- Last piece of a cleaning machine's extraction line. It leads solvent-laden air out through the rear panel to the works' duct.
- Distances run backward from the damper's end.
- A clamp coupling for 60.3 mm tube joins it to the damper and grips its first 30 mm.
- A hanger plate with a 62.3 mm hole carries it at 103 to 106.
- The rear panel's outer face is at 137, with a hole of 66.3 mm.
- Outside, the works' own coupling for 60.3 mm tube needs 30 mm of bare tube.
- It must come off toward the rear before the tank is lifted out.
- Light suction, and only its own weight; 20 a year.

Both couplings take 60.3 mm tube, so I use stock tube of that size in stainless 304, sawn square. A 2 mm wall keeps it round under the clamps.

The length follows from the rear panel: 137 mm to its outer face and 33 mm beyond make 170 mm. The works' coupling gets its 30 mm with 3 mm to spare.

There is no flange, bead or bracket on it. Once the works' duct is taken off and the damper's coupling is loosened, the plain tube slides back through hanger and panel. It weighs about 0.5 kg. Its middle, at 85 mm, lies a little in front of the hanger, so the hanger takes about 0.4 kg and the damper's coupling only about 0.1 kg.

CAD program (CadQuery, mm):

```python
"""Extraction duct."""

import cadquery as cq

TUBE_WALL = 2
DUCT_D = 60.3
DUCT_L = 170

length = DUCT_L
d = DUCT_D
wall = TUBE_WALL

result = cq.Workplane("XY").circle(d / 2).circle(d / 2 - wall).extrude(length)
```
